A light vacuum gripper on a robot needs its front cross-beam, 1,000 a year. From the beam's middle, two 25 mm square uprights stand on it at ±60 mm, two side members 25 wide and 50 high meet its rear face at ±247.5 mm between flat plates that reach 46 mm further out, and four cup brackets hang on the lower half of its front face at ±56 and ±168 mm, each pulling 17 N. Users shift the cups to suit their parts, with nuts for 6 mm slots; the beam may be up to 700 mm long with its end caps, and works indoors.

Cups that users move call for slots along the whole length, and a stock slotted profile has them already. I take 6063-T6 profile, 25 x 50 mm, standing on edge so that it matches the side members' height and gives two slots on each tall face. The cup brackets use the lower front slot.

Loads are small. An outer cup pulls 17 N at 108 mm from the nearest upright, which is 1.8 N m, so strength does not set the size; room for slot nuts and joints does.

The length is 604 mm. The joint plates reach 247.5 + 46 = 293.5 mm from the middle, and the beam goes 8.5 mm beyond them, so they lie fully on it. With two 3 mm caps it measures 610 mm. The only work is a square saw cut at each end: no holes are drilled, because every neighbour clamps into a slot. Black anodising protects the surface.

The part in CadQuery (millimetres):

```python
"""Gripper beam. Its length runs along z, with the origin at its middle; on the gripper, y points up."""

import cadquery as cq


def mirrored(half):
    """A whole outline from its half at u > 0."""
    return [*half, *((-p[0], *p[1:]) for p in reversed(half))]


PROFILE, SLOT_MOUTH, SLOT_LIP, SLOT_WIDE, SLOT_DEEP = 25, 6, 2, 12, 8
FRAME_HALF = 302


def profile(length):
    """A slotted profile, one cell wide and two high."""
    hollow = [(-8, -3), (-3, -8), (3, -8), (8, -3), (8, 3), (3, 8), (-3, 8), (-8, 3)]
    body = (
        cq.Workplane("XY")
        .rect(PROFILE, 2 * PROFILE)
        .polyline(hollow).close()
        .extrude(length / 2, both=True)
    )

    # One slot, open at y = 0 and running down into the profile
    slot = (
        cq.Workplane("XY")
        .polyline(mirrored([
            (SLOT_MOUTH / 2, 0),
            (SLOT_MOUTH / 2, -SLOT_LIP),
            (SLOT_WIDE / 2, -SLOT_LIP),
            (SLOT_WIDE / 2, -2 * SLOT_LIP),
            (SLOT_MOUTH / 2, -SLOT_DEEP),
        ]))
        .close()
        .extrude(length / 2, both=True)
    )
    for angle, x, y in [
        (0, 0, PROFILE),
        (90, -PROFILE / 2, PROFILE / 2),
        (90, -PROFILE / 2, -PROFILE / 2),
        (180, 0, -PROFILE),
        (270, PROFILE / 2, -PROFILE / 2),
        (270, PROFILE / 2, PROFILE / 2),
    ]:
        body = body.cut(slot.rotate((0, 0, 0), (0, 0, 1), angle).translate((x, y, 0)))
    return body


result = profile(2 * FRAME_HALF)
```
